A beater holder has to clamp at any angle on an axle that is an 11 mm hexagon. We need the piece between them.

Measure from the end face of the bearing barrel, along the axle. The holder is a slit ring, 14 mm wide with a 20 mm bore, and its middle lies 9 mm from that face. The barrel stands still while the axle turns, so nothing may rub on it. On one axle the hexagon ends 16 mm from the face; on the other a cam hub begins at 27 mm.

With the beater pressed into the drumhead the joint carries 8.7 N m, and beaters strike millions of times. The piece must stay put along the axle, and the holder must not creep toward the barrel. Sweat reaches it. Make 6,000 a year.

The hexagon carries the torque and a round seat gives the free angle, so the sleeve has a broached 11.1 mm hexagonal bore inside a 20 mm cylinder. At the seat, 8.7 N m means 870 N of friction at 10 mm radius, so the seat is knurled for the clamp to bite.

A flange 24 mm across and 1.5 mm thick stops the holder and ends 0.5 mm short of the barrel's end face. Overall length is 15.5 mm, which ends level with the shorter hexagon.

An M4 hole through the seat takes a set screw onto a flat of the axle. The wall there is 4.4 mm, so a 4 mm screw sits below the surface and the holder covers it.

Free-cutting steel suits the turning, knurling, tapping and broaching. Chrome keeps sweat off.

The part in CadQuery (millimetres):

```python
"""Holder sleeve.

z runs along the axle, away from the barrel. z = 0 is the flange's end, 0.5 mm from the barrel's end face.
"""

import math

import cadquery as cq

HEX = 11
SLEEVE_D = 20
HOLDER_W = 14
HEX_BORE = HEX + 0.1

flange = cq.Workplane("XY").circle(12).extrude(1.5)

sleeve = (
    cq.Workplane("XY")
    .circle(SLEEVE_D / 2 - 0.02)
    .extrude(HOLDER_W + 1.5)
    .faces(">Z")
    .edges()
    .chamfer(0.5)
    .union(flange)
)

# Flats face +x and -x
corner_r = HEX_BORE / math.sqrt(3)
corners = [
    (corner_r * math.cos(math.radians(a)), corner_r * math.sin(math.radians(a)))
    for a in range(30, 390, 60)
]
hex_bore = cq.Workplane("XY").polyline(corners).close().extrude(2 * HOLDER_W)

# M4 through one wall
HOLDER_SLEEVE_HOLE = (
    cq.Workplane("YZ", origin=(0, 0, HOLDER_W / 2 + 1.5))
    .circle(4 / 2)
    .extrude(SLEEVE_D / 2)
)

result = sleeve.cut(hex_bore).cut(HOLDER_SLEEVE_HOLE)
```
